- Drives a toy quadcopter's rotor shaft from a small motor, at 6 : 1.
- Datum: shaft axis; z = 0 at the thrust washer's lower face, which the gear pushes against from below.
- Pinion: nylon, 11 teeth, module 0.3, 20°, profile shift +0.3, centre distance 11.58 mm, teeth from z = -3.1 to 0.3.
- Shaft: 2 mm, with a 2.1 mm knurl 4.4 mm long above a 3.2 mm head; the head's upper face is at z = -4.8.
- Washer: 5 mm outside, 2.2 mm bore.
- Surrounding wall: radius 10.6 mm.
- Up to 6,700 rpm, with 0.65 N of lift passing from the shaft into the washer.
- 45 mN·m when the rotor is held.
- Need: 400,000 a year, four per craft.

Acetal slides well on both the nylon pinion and the washer, and keeps its size in damp air, which fine teeth need. The ratio fixes 66 teeth. A profile shift of -0.3 balances the pinion's +0.3, and the tips come to 20.2 mm, about 0.5 mm inside the wall.

The face is 2 mm wide. Behind it the web is only 1 mm thick, with six 3.4 mm holes, since four gears are carried in flight.

The hub is 4.4 mm across and 4.8 mm long, from the shaft's head to the washer, so lift passes straight through it and not through the web. Its bore is 0.1 mm smaller than the knurl, which carries the 45 mN·m of a held rotor. Teeth and bore are formed in one half of the mould, so they stay concentric.

CAD program (CadQuery, mm):

```python
"""Main gear. Here z = 0 is the ground under the craft's legs; the brief's datum, the washer's lower face, is at z = 22.3 (GEAR_HUB_TOP)."""

import math
import cadquery as cq

WALL, ROOT_R, LEAD_IN = 1.0, 0.4, 0.3
DRAFT = 1
MODULE = 0.3
GEAR_TEETH = 66
SHIFT = 0.3
BACKLASH = 0.04
GEAR_Z, GEAR_FACE, GEAR_RIM_R, GEAR_HUB_D, GEAR_HUB_Z = 19.8, 2, 8.3, 4.4, 17.5
GEAR_HOLES, GEAR_HOLE_R, GEAR_HOLE_D = 6, 5.3, 3.4
DECK_Z = 23
KNURL_D = 2.1
KNURL_GRIP = 0.1
BUSH_PROUD = 0.2
WASHER_T = 0.3
END_PLAY = 0.2
GEAR_HUB_TOP = DECK_Z - BUSH_PROUD - END_PLAY - WASHER_T


def tan(degrees):
    return math.tan(math.radians(degrees))


def polar(r, degrees):
    return r * math.cos(math.radians(degrees)), r * math.sin(math.radians(degrees))


def turned(points):
    """A revolve about z, from (r, z) points."""
    return cq.Workplane("XZ").polyline(points).close().revolve(360, (0, 0, 0), (0, 1, 0))


def post(d, z0, z1, draft=DRAFT):
    """A round of diameter d at z0 that narrows by its draft toward z1."""
    return turned([(0, z0), (d / 2, z0), (d / 2 - abs(z1 - z0) * tan(draft), z1), (0, z1)])


def boss(d, z0, z1):
    """A post that stands on the face z0, and is d across at its end z1."""
    return post(d + 2 * abs(z1 - z0) * tan(DRAFT), z0, z1)


def gear_sketch(teeth, shift, z):
    """Teeth of 20 degrees, the first on +x."""  # each flank is one arc through three points of the involute
    pitch, pressure, step = MODULE * teeth / 2, math.radians(20), 360 / teeth
    base, tip, root = pitch * math.cos(pressure), pitch + MODULE * (1 + shift), pitch - MODULE * (1.25 - shift)
    involute = lambda r: math.tan(math.acos(base / r)) - math.acos(base / r)
    thick = MODULE * (math.pi / 2 + 2 * shift * math.tan(pressure)) - BACKLASH
    half = lambda r: math.degrees(thick / (2 * pitch) + involute(pitch) - involute(r))
    middle = (root + tip) / 2
    wheel = cq.Workplane("XY", origin=(0, 0, z)).moveTo(*polar(root, -half(root)))
    for at in (k * step for k in range(teeth)):
        wheel = (
            wheel.threePointArc(polar(middle, at - half(middle)), polar(tip, at - half(tip)))
            .threePointArc(polar(tip, at), polar(tip, at + half(tip)))
            .threePointArc(polar(middle, at + half(middle)), polar(root, at + half(root)))
            .threePointArc(polar(root, at + step / 2), polar(root, at + step - half(root)))
        )
    return wheel.close()


def make_gear():
    top, web, bore = GEAR_Z + GEAR_FACE, GEAR_Z + GEAR_FACE - WALL, (KNURL_D - KNURL_GRIP) / 2
    hole = post(GEAR_HOLE_D, web, top).val()
    holes = (
        cq.Workplane("XY")
        .polarArray(GEAR_HOLE_R, 0, 360, GEAR_HOLES)
        .eachpoint(lambda loc: hole.moved(loc))
    )
    # the rim and the hub both meet the web's lower face in a circle about z
    roots = cq.selectors.BoxSelector((-0.1, -0.1, web - 0.1), (0.1, 0.1, web + 0.1))
    return (
        gear_sketch(GEAR_TEETH, -SHIFT, GEAR_Z)
        .extrude(GEAR_FACE)
        .cut(turned([(0, GEAR_Z), (GEAR_RIM_R, GEAR_Z), (GEAR_RIM_R - 0.2, web), (0, web)]))
        .union(boss(GEAR_HUB_D - 0.1, web, GEAR_HUB_Z))
        .edges(roots)
        .fillet(ROOT_R)
        .union(post(GEAR_HUB_D, top, GEAR_HUB_TOP))
        .cut(holes)
        .cut(turned([(0, GEAR_HUB_Z), (bore + LEAD_IN, GEAR_HUB_Z), (bore, GEAR_HUB_Z + LEAD_IN), (bore, GEAR_HUB_TOP), (0, GEAR_HUB_TOP)]))
    )


result = make_gear()
```
